Vapour from a slide stainer's tanks leaves through a field of small holes, 52 mm square, in the front sheet of the rear housing. This duct leads it past an ioniser and through a carbon cartridge to the fan. Measure from the back of that sheet, which is 2 mm steel, along the vent's axis.

- Cartridge: 75.4 mm square, 50 mm deep, rear face at 94.5 mm. The fan begins at 95 mm. With the fan off, two fingers must be able to pull the cartridge out, so at least 10 mm of its sides must stay free.
- Ioniser: 44 mm wide, 30 mm deep, 20 mm high, with two needles 16 mm long on top, standing upright ahead of the cartridge. It has two M3 threads in its base, 30 mm apart, and a lead between them.
- There is 60 mm of room from the axis on every side.

No air should bypass the carbon. 200 a year, indoors.

A stock square tube already has the right section: 80 × 80 × 2 mm in S235 is 76 mm inside and leaves the cartridge 0.3 mm a side. At nominal size that slides by hand and lets little air past. But the coating takes about 0.1 mm a side, a stock tube may be 0.8 mm under size, which would jam the cartridge, and its weld seam stands up inside. So choose lengths that measure at least 75.8 mm inside, at the middle of the sides too, and grind the seam flush before the duct is welded on. A box folded from sheet would have a seam to weld and grind as well. The tube is sawn, drilled, welded to the housing's sheet and coated together with it.

The length is 82.5 mm. The cartridge's rear face must be at 94.5 mm, so 12 mm of it stand out for the fingers and 38 mm are guided inside.

The duct alone doesn't keep all air on its way through the carbon. The 0.5 mm between cartridge and fan is open all round, about 150 mm², and there the fan draws in air from the housing. So the fan's designer is asked to glue a frame of soft polyethylene foam to the fan's front face, 76 mm square inside, 81 mm outside and 14 mm long. It closes the 12.5 mm between duct and fan, and comes away with the fan, so the cartridge's sides are free again.

The cartridge's front face lies at 44.5 mm. A plain aluminium block of 44 × 30 × 20 mm fits ahead of it, centred at 29 mm, and ends 0.5 mm short of the cartridge, which can't be pushed in too far. Two holes of 3.4 mm in the tube's floor, 30 mm apart, take screws from below into two M3 threads in the block's base.

The block stands where the brief has the ioniser, which must not be fitted. A stainer's vapour is alcohol and xylene, which burn; the needles carry some thousands of volts, and if the fan stops, vapour can gather round them and a spark can light it. So the duct has no hole for its lead. That leaves a need of the brief unmet, and no place ahead of the cartridge is free of the vapour: the lead engineer is asked to strike the ioniser and its lead from the stainer. The block and the foam frame are pieces of their own, and the model below shows the duct alone.

The part in FreeCAD (millimetres):

```python
"""Fume duct, drawn where it sits in the stainer.

The back of the housing's front sheet, from which the brief measures, is y = 360, and y runs towards the fan.
The vent's axis is at x = -238, z = 344, and z is up.
"""

import FreeCAD as App
import Part
from FreeCAD import Vector

SIDES = (-1, 1)
CLEAR = {3: 3.4, 4: 4.5, 5: 5.5, 6: 6.6}  # ISO 273 clearance holes
SHEET = 2
HOUSING_Y = 358
VENT_X = -238
VENT_Z = 344
DUCT = 80
DUCT_END = 442.5
FILTER_L = 50
STOP = (44, 30, 20)  # a plain block that keeps the cartridge from going in too far
FILTER_GRIP = 12
FILTER_Y = DUCT_END + FILTER_GRIP - FILTER_L
STOP_BOLTS = 30

STOP_AT = Vector(VENT_X, FILTER_Y - STOP[1] / 2 - 0.5, VENT_Z - DUCT / 2 + SHEET)
STOP_SCREWS = [STOP_AT + Vector(s * STOP_BOLTS / 2, 0, -SHEET) for s in SIDES]


def bore(spots, d, deep):
    """Holes (or pegs) that run in from each spot."""
    return [Part.makeCylinder(d / 2, deep, p) for p in spots]


def rounded(place, w, h, r, length):
    box = Part.makeBox(w, length, h, place - Vector(w / 2, 0, h / 2))
    corners = [e for e in box.Edges if abs(e.Vertexes[0].Y - e.Vertexes[1].Y) > length / 2]
    return box.makeFillet(r, corners)


def box_tube(place, w, h, wall, r, length):
    outer = rounded(place, w, h, r, length)
    return outer.cut(rounded(place, w - 2 * wall, h - 2 * wall, r - wall, length))


part = box_tube(Vector(VENT_X, HOUSING_Y + SHEET, VENT_Z), DUCT, DUCT, SHEET, 2 * SHEET, DUCT_END - HOUSING_Y - SHEET)
part = part.cut(bore(STOP_SCREWS, CLEAR[3], SHEET))

result = part
Part.show(result)
```
